Two steel ball bearings carry a satellite's antenna in an aluminium housing that may cool to −7 °C. Each needs a liner between its outer ring and the housing.

Datum: the shoulder at the mouth of the housing's bore.

- Housing bore: 51.00 mm. Ahead of the shoulder it widens to 54 mm, and an oil ring sits 1.5 mm out. Another oil ring lies 8.5 mm inward.
- Bearing: 47 mm outside, 7 mm wide. Its stop must be 6.5 mm inward from the datum.
- At one end the ring seats on the stop and is bonded into the liner. At the other, a wave spring 1.00 mm high, of 43.8 mm bore, lies between stop and ring, and the ring must still slide when cold.
- Loads at launch: 2.1 kN radial, and 560 N axial, inward against the stop.
- A 38 mm shaft turns inside.
- Both ends use the same part: four a year.

Aluminium shrinks more than bearing steel, so a bare housing would grip the outer ring in the cold. Stainless 420 expands much like the ring and keeps the fit.

The sleeve is ground to 51.03 mm and shrunk into the 51.00 mm bore. Its seat is ground to 47.04 mm. The shrink fit closes that by about 0.02 mm and the cold by another 0.012, which still leaves the sprung ring free.

A 1.5 mm flange, 53.4 mm across, rests on the housing's shoulder. Axial load runs inward and presses it home, so the shrink fit needn't hold it. The seat is 8 mm deep, enough for the ring with the spring. A 2 mm lip with a 43.8 mm bore stops them and clears the shaft by 2.9 mm.

It is turned from bar. Seat and outside are ground in one holding, so they run true to each other. In a plain square corner the wheel would leave a fillet, which could hold the flange off its shoulder and the ring off its stop. So the wheel runs out into two turned grooves, 1 mm wide and 0.2 mm deep: one in the outside, next to the flange, and one in the seat, next to the lip. The bonded ring keeps 6 mm of seat; at the other end the groove lies beside the spring.

The model, in FreeCAD:

```python
"""Bearing sleeve. Shrunk into the housing; its outside is ground to suit its own bore there, and the bearing's seat in the same holding.
Z runs inward from the flange's outer face; the housing's shoulder, the brief's datum, is at Z = 1.5."""

import FreeCAD as App
import Part
from FreeCAD import Vector

EDGE = 0.3
SHRINK = 0.015
BEARING_OUT = 23.5
ABUT_OUT = 21.9
BEARING_SEAT_R = BEARING_OUT + 0.02
SLEEVE_R, SLEEVE_L, SLEEVE_SEAT, SLEEVE_FLANGE_R, SLEEVE_FLANGE_T = 25.5, 10, 8, 26.7, 1.5
RELIEF_W, RELIEF_DEPTH = 1, 0.2  # run-out for the grinding wheel, next to the flange and next to the lip


def section(*corners):
    """Half section (r, z) of a round piece; a third number is that corner's chamfer."""
    points = []
    for before, here, after in zip(corners[-1:] + corners[:-1], corners, corners[1:] + corners[:1]):
        p = Vector(here[0], 0, here[1])
        if here[2:]:
            points += [p + (Vector(q[0], 0, q[1]) - p).normalize() * here[2] for q in (before, after)]
        else:
            points.append(p)
    return Part.Face(Part.makePolygon(points + points[:1]))


bore, outside = BEARING_SEAT_R, SLEEVE_R + SHRINK
sleeve = section((bore, 0, EDGE), (SLEEVE_FLANGE_R, 0, EDGE), (SLEEVE_FLANGE_R, SLEEVE_FLANGE_T), (outside - RELIEF_DEPTH, SLEEVE_FLANGE_T),
                 (outside - RELIEF_DEPTH, SLEEVE_FLANGE_T + RELIEF_W), (outside, SLEEVE_FLANGE_T + RELIEF_W), (outside, SLEEVE_L, 0.5),
                 (ABUT_OUT, SLEEVE_L), (ABUT_OUT, SLEEVE_SEAT), (bore + RELIEF_DEPTH, SLEEVE_SEAT),
                 (bore + RELIEF_DEPTH, SLEEVE_SEAT - RELIEF_W), (bore, SLEEVE_SEAT - RELIEF_W)).revolve(Vector(0, 0, 0), Vector(0, 0, 1), 360)

result = sleeve
Part.show(result)
```
